- Carries torque from a gearbox inside a robot's hull to a track sprocket outside it.
- All positions are from the hull's outer face, outward positive.
- Gearbox: hollow output, 25.02 mm bore with an 8 mm keyway, from −110 to −14 mm.
- Two bearings, 30 x 62 x 16, at 4 to 20 and 63 to 79 mm; a 30 mm lip seal at 83 to 90 mm.
- Sprocket hub: 25.02 mm bore with an 8 mm keyway, from 93 to 136 mm. A plate under an M10 screw draws it inward against the shaft.
- Torque: 118 N m peak, both ways, at up to 167 rpm.
- Radial shock: 4.9 kN at 107 mm.
- Water and grit outside the seal.
- 200 a year.

The shock load sits 36 mm outside the outer bearing's centre: 4,900 × 0.036 = 176 N m, or 67 MPa in a 30 mm section. Torque is worst at the keyways, where a 21 mm core is left: 65 MPa. Both loads reverse and come as knocks, so I choose 42CrMo4.

The shaft is 234 mm long and turned between collet and centre. The bearing seats, k5 with a band of 9 µm, and the seal's track are then ground, held the same way. The track is ground without feed, to Ra 0.2 to 0.8, because a turned spiral would pump water past the lip in one direction of travel.

Bare 42CrMo4 doesn't stand up to the water and grit: it rusts, and the lip wears a groove in it. So the track is induction-hardened to 55 HRC from 83 to 90 mm before it is ground. The diameters are made 0.02 mm small, and the finished shaft gets 0.01 mm of chemical nickel; all sizes here are over the nickel. Straight after the bath it is baked, below the track's tempering heat, so that hydrogen doesn't crack the hard steel. The shaft steps from 25 mm at the ends to 30.01 mm at the bearings. A 37 mm collar between 20 and 63 mm spaces the two inner rings. The step at 93 mm is the hub's stop. The outer end stops at 134 mm, 2 mm inside the hub, so the plate pulls on the hub and not on the shaft.

Two 32 mm keyways, 4 mm deep, are milled in line. The M10 thread is 17 mm deep.

CAD program (CadQuery, mm):

```python
"""Drive shaft."""

import math
import cadquery as cq


def tan(degrees):
    return math.tan(math.radians(degrees))


PITCH = {3: 0.5, 4: 0.7, 5: 0.8, 6: 1, 8: 1.25, 10: 1.5, 12: 1.75}
B6206 = (30, 62, 16)
HULL_HALF = 145
TRACK_X = 252
SPROCKET_SEAT = -14
SPROCKET_FACE = 29
DRIVE_BEARINGS = (4, 63)
DRIVE_KEYS = (-50, 113)
SHAFT_D = 25


def turned(*points):
    """A solid of revolution about z from (radius, z) points."""
    return cq.Workplane("XZ").polyline(points).close().revolve(360, (0, 0, 0), (0, 1, 0))


def core_depth(d, depth):
    return depth + math.ceil(2 * PITCH[d])


def tap_drill(d):
    return round(d - PITCH[d] + 0.01, 1)


def tapped(d, depth):
    """A blind thread down from the origin, with room for the tap under it and the drill's point."""
    core, bottom = tap_drill(d) / 2, -core_depth(d, depth)
    return turned((0, 0), (d / 2, 0), (d / 2, -depth), (core, -depth), (core, bottom), (0, bottom - core / tan(59)))


def journal(bearing):
    """The diameter that grips a bearing's inner ring, k5."""
    return bearing[0] + 0.01


STUB_L = TRACK_X - HULL_HALF
SHAFT_ENDS = (-100, STUB_L + SPROCKET_FACE - 2)

r, fit, seat = SHAFT_D / 2, journal(B6206) / 2, STUB_L + SPROCKET_SEAT
inner, outer = DRIVE_BEARINGS[0] + B6206[2], DRIVE_BEARINGS[1]
# Sizes are over 0.01 mm of chemical nickel. The seal's track, 83 to 90, is induction-hardened to 55 HRC before grinding
shaft = turned(
    (0, SHAFT_ENDS[0]), (r - 1, SHAFT_ENDS[0]), (r, SHAFT_ENDS[0] + 1),
    (r, -12), (fit - 1, -12), (fit, -11),
    (fit, inner), (18.5, inner), (18.5, outer), (fit, outer),
    (fit, seat - 1), (fit - 1, seat), (r, seat),
    (r, SHAFT_ENDS[1] - 1), (r - 1, SHAFT_ENDS[1]), (0, SHAFT_ENDS[1]),
)
shaft = shaft.cut(tapped(10, 17).translate((0, 0, SHAFT_ENDS[1])))

keyways = (
    cq.Workplane("YZ")
    .workplane(offset=r - 4)
    .pushPoints([(0, z) for z in DRIVE_KEYS])
    .slot2D(32, 8, 90)
    .extrude(5)
)

result = shaft.cut(keyways)
```
